Belt heat of 600 W enters a steel gas injector from below, and water must carry it off. One of these parts lies along each long side of the injector block, in a groove that will be cut to suit it. A leak would drip on hot wafers, so no water joint may lie below the cover's top face.

From the block's underside and the middle of its length:

- The block is 240 mm long and 46 mm high. An 8 mm cover lies on it, with 6.45 mm holes for this part at ±110 mm.
- Above the cover, each end joins a 6.35 x 0.9 mm water tube, butted end to end 74 mm up.
- The part may not stand out from the block's side.

Water flows at 2 l/min through both sides in turn, at 65 °C and up to 6 bar. Our bender is set up for a 12 mm centreline radius in this tube size. Plan for 240 a year.

Water ways drilled in the block would need plugs above the wafers. An unbroken tube has no joint there at all, so I bend one piece of 6.35 x 0.9 mm 316L tube into a wide U and braze it into the groove.

The long run lies 6 mm above the block's underside, close to where the heat comes in. Both ends rise at ±110 mm through the cover and stop 20 mm above it, which leaves straight tube for a butt weld to the neighbouring lines. Their size is the same, so the bore runs on without a step.

The 4.55 mm bore passes 2 l/min at 0.0000333 m³/s / 0.0000163 m² = 2 m/s. Over both sides the water warms by 600 / (0.033 x 4180) = 4.3 K. At 6 bar the wall carries 0.6 x 4.55 / (2 x 0.9) = 1.5 MPa.

Both bends have the 12 mm radius for which the bender is set up.

The model, in OpenSCAD:

```openscad
// Cooling tube.

$fn = 96;

BLOCK_Z = 11;
LINE_D = 6.35;
LINE_WALL = 0.9;
LINE_R = 12;
COOL_X = 110;
COOL_H = 6;
STUB_Z = 85;

eps = 0.01;

// A round bar along the line's path, its two upper ends longer by extra
module line(d, extra = 0) {
    bend_x = COOL_X - LINE_R;
    bend_z = COOL_H + LINE_R;

    // Run along the bottom
    translate([0, 0, COOL_H])
        rotate([0, 90, 0])
            cylinder(d = d, h = 2 * (bend_x + eps), center = true);

    for (side = [0, 1])
        mirror([side, 0, 0]) {
            // Bend
            translate([-bend_x, 0, bend_z])
                rotate([90, 0, 0])
                    rotate([0, 0, 180])
                        rotate_extrude(angle = 90)
                            translate([LINE_R, 0])
                                circle(d = d);

            // Upright leg
            translate([-COOL_X, 0, bend_z - eps])
                cylinder(d = d, h = STUB_Z - BLOCK_Z - bend_z + eps + extra);
        }
}

difference() {
    line(LINE_D);
    line(LINE_D - 2 * LINE_WALL, extra = 1);
}
```
